A steel box with a carbon filter, together about 0.7 kg (estimated), hangs under a tissue processor's top deck and must seal against it so that solvent vapour cannot leak out. Design the lug that joins each side of the box to the deck: measured from the box's upright side face, the deck's M4 nut lies 14.8 mm outward, and the box's rim must end 2.1 mm below the deck, where it squeezes a foam gasket that is 3 mm thick when free. The screw is driven from below; each machine has one lug on the left of the box and one on the right, 800 a year in all.

The lug has to hold the box up and also set how far the gasket is squeezed. I make it an angle of 1.9 mm DC01 steel, laser-cut with one bend, which welds to the steel box.

The 20 mm leg is welded to the box's side so that the other leg's upper face stands 2.1 mm above the rim. That leg meets the deck directly. The foam is therefore squeezed by 0.9 of 3 mm, or 30%, however hard the screw is tightened.

The upper leg is 21 mm long, with a 4.5 mm hole 14.8 mm from the box. A 7.6 mm screw head then sits 7 mm clear of the bend's radius, on flat metal. The lug is 32 mm wide with its hole in the middle. It is symmetrical, so one part serves both sides.

The part in build123d (millimetres):

```python
"""Filter lug."""

from build123d import *

FRAME_T = 1.9
FILTER_X = 116
FILTER_FAN = (116, 561)
FILTER_HALF = 50.2
FILTER_SCREWS = [(FILTER_X + s * 65, FILTER_FAN[1] - s * 17) for s in (-1, 1)]
X = Vector(1, 0, 0)
Z = Vector(0, 0, 1)
CUT = Mode.SUBTRACT


def block(xs, ys, zs, mode=Mode.ADD):
    with Locations((sum(xs) / 2, sum(ys) / 2, sum(zs) / 2)):
        Box(*(abs(b - a) for a, b in (xs, ys, zs)), mode=mode)


def pegs(points, way, d, length, mode=Mode.ADD):
    with Locations(*[Plane(p, z_dir=way).location for p in points]):
        Cylinder(d / 2, length, align=(Align.CENTER, Align.CENTER, Align.MIN), mode=mode)


def holes(points, way, d, depth):
    pegs(points, way, d, depth, CUT)


def flange(start, end, inward, up, height, t):
    """A square bend of inside radius t on the outer corner line start-end, and its leg. The sheet ends 2 t inward of that line."""
    plane = Plane(start, x_dir=inward, z_dir=inward.cross(up))
    with BuildSketch(plane) as section:
        with Locations((2 * t, 2 * t)):
            Circle(2 * t)
            Circle(t, mode=CUT)
        Rectangle(2 * t, 2 * t, align=Align.MIN, mode=Mode.INTERSECT)
        if height > 2 * t:
            with Locations((0, 2 * t)):
                Rectangle(t, height - 2 * t, align=Align.MIN)
    run = Vector(end) - Vector(start)
    extrude(section.sketch, run.length, dir=run.normalized())


with BuildPart() as lug:
    block((2 * FRAME_T, 21), (-16, 16), (-FRAME_T, 0))
    flange((0, -16, 0), (0, 16, 0), X, -Z, 20, FRAME_T)
    holes([(FILTER_SCREWS[1][0] - FILTER_X - FILTER_HALF, 0, 0)], -Z, 4.5, FRAME_T)

result = lug.part
```
